Last piece of a small robot arm. It turns with the final wrist joint, carries the welding torch, and houses a small circuit board.

Heights are from the joint's coupling face.
- The joint's flange has a spigot 47.9 across and 8 long, and six keyholes on a 58 circle for standing M3 screws. An O-ring of 1.5 cord seals it, and a cross pin fixes the angle.
- Tool face 31 away, to ISO 9409-1-50-4-M6: four M6 on a 50 circle, a centring recess of 31.5 and a 6 mm dowel.
- Board 39 across on two 4 mm standoffs, with M2 screws 33 apart. Wires reach it through the joint's middle.
- An M8 × 0.5 socket and two M8 × 0.5 push buttons on the side, spread round it. Each reaches 10 inward.
- Load: 3 kg, centred up to 200 from the tool face. IP54.
- Diameter at most 75. 200 a year.

Both faces are round and must run true to each other, so this is a turned part: 6061-T6 bar, 70 across and 31 long, machined from both sides.

From the joint's side come the O-ring step, a 48 bore for the spigot, and then a room 40 across for the 39 board. The room ends 22 deep. From the other side the ISO recess goes in by 4. That leaves a closed floor of 5 between them, which keeps splashes off the board.

The room can't be much wider. The drilled ends of the M6 holes rise 3.5 past its floor and reach in to 45 across, so 2.5 of metal remains beside them.

The load gives 3 × 9.81 × 0.2 = 5.9 N m, or about 83 N on each of two screws. Threads 8 deep in aluminium are ample.

Three ports, 120° apart and 15 below the coupling face, are spot-faced to 12 so that socket and buttons seat flat. Their holes, drawn plain at 8, are tapped M8 × 0.5: the wall is 13 thick there, so fittings that reach 10 can't take a nut. The holes break into the room, where the leads join the board.

The model, in FreeCAD:

```python
"""Tool end. Ends in the ISO 9409-1-50-4-M6 flange; holds the tool board, its socket and two buttons."""

import math
import FreeCAD as App
import Part
from FreeCAD import Vector

FLANGE = 105
ISO_PCD, ISO_RECESS, ISO_FACE = 50, 31.5, 63  # ISO 9409-1-50-4-M6
TOOL_PORT_Z = -15
TOOL_PORT_R = 33
TOOL_ROOM_R = 20
TOOL_FLOOR = -22
TOOL_SOCKET_ANGLE = 60
TOOL_BUTTON_ANGLES = (180, 300)
TOOL_BOARD_HOLES = 16.5
SPIGOT = 8
PIN_DEPTH = 5
O_STEP = (1.2, 2.2)
PIN_SINK = 0.2

SMALL_R = 36  # housing
SMALL_OUT = 74  # from the coupling face to the branch's axis
SMALL_BOLTS = 6
BOLT_R = SMALL_R - 7
PILOT_R = SMALL_R - 12
PIN_ANGLE = 720 / SMALL_BOLTS

TOOL_END_L = FLANGE - SMALL_OUT
PITCH = {2: 0.4, 3: 0.5, 6: 1}


def polar(r, angle, z=0):
    return Vector(r * math.cos(math.radians(angle)), r * math.sin(math.radians(angle)), z)


def circle_of(r, count, z=0, start=0):
    return [polar(r, start + 360 * k / count, z) for k in range(count)]


def outline(points):
    """A face through corners (radius, z); (radius, z, c) is chamfered by c."""
    spots, corners = [Vector(p[0], 0, p[1]) for p in points], []
    for k, (point, at) in enumerate(zip(points, spots)):
        if len(point) == 2:
            corners.append(at)
        else:
            back = (spots[k - 1] - at).normalize()
            on = (spots[(k + 1) % len(spots)] - at).normalize()
            corners += [at + back * point[2], at + on * point[2]]
    return Part.Face(Part.makePolygon(corners + corners[:1]))


def turned(points):
    """Revolves the half section (radius, z) about the z axis."""
    solid = outline(points).revolve(Vector(0, 0, 0), Vector(0, 0, 1), 360)
    if solid.Volume < 0:
        solid.reverse()
    return solid


def tapped(spots, m, depth, up=False):
    """Blind threads, drilled three pitches deeper."""
    core, floor = (m - PITCH[m]) / 2, -depth - 3 * PITCH[m]
    tip = floor - core / math.tan(math.radians(59))
    hole = turned([(0, 0), (m / 2, 0), (m / 2, -depth), (core, -depth), (core, floor), (0, tip)])
    if up:
        hole = hole.rotated(Vector(0, 0, 0), Vector(1, 0, 0), 180)
    return [hole.translated(spot) for spot in spots]


def radial(r, angle, z, d, depth):
    """A flat-bottomed or through hole, from radius r towards the z axis."""
    return Part.makeCylinder(d / 2, depth, polar(r, angle, z), polar(-1, angle))


r, face = SMALL_R - 1, -TOOL_END_L
wide, deep = O_STEP

# from the O-ring's step at the face to the bottom of the pilot bore, then the tool room and the flange
end = turned([
    (r, 0, 0.3),
    (PILOT_R + wide, 0), (PILOT_R + wide, -deep), (PILOT_R, -deep), (PILOT_R, -SPIGOT - 0.5),
    (TOOL_ROOM_R, -SPIGOT - 0.5), (TOOL_ROOM_R, TOOL_FLOOR), (0, TOOL_FLOOR),
    (0, face + 4), (ISO_RECESS / 2, face + 4), (ISO_RECESS / 2, face, 0.5),
    (ISO_FACE / 2, face, 0.5), (ISO_FACE / 2, face + 5), (r, face + 5, 1),
])

holes = tapped(circle_of(BOLT_R, SMALL_BOLTS, 0, 180 / SMALL_BOLTS), 3, 8)

# countersunk pin hole
sink = 3.36 + PIN_SINK
holes.append(radial(r, PIN_ANGLE, -PIN_DEPTH, 3, 12))
holes.append(Part.makeCone(sink, 0, sink, polar(r, PIN_ANGLE, -PIN_DEPTH), polar(-1, PIN_ANGLE)))

holes += tapped(circle_of(ISO_PCD / 2, 4, face, 45), 6, 8, up=True)
holes.append(Part.makeCylinder(3, 7, Vector(ISO_PCD / 2, 0, face)))
holes += tapped([Vector(0, y * TOOL_BOARD_HOLES, TOOL_FLOOR) for y in (-1, 1)], 2, 2.6)

for angle in (TOOL_SOCKET_ANGLE, *TOOL_BUTTON_ANGLES):
    holes.append(radial(r + 1, angle, TOOL_PORT_Z, 12, r + 1 - TOOL_PORT_R))
    holes.append(radial(r, angle, TOOL_PORT_Z, 8, r - TOOL_ROOM_R + 1))

for hole in holes:
    end = end.cut(hole)

result = end
Part.show(result)
```
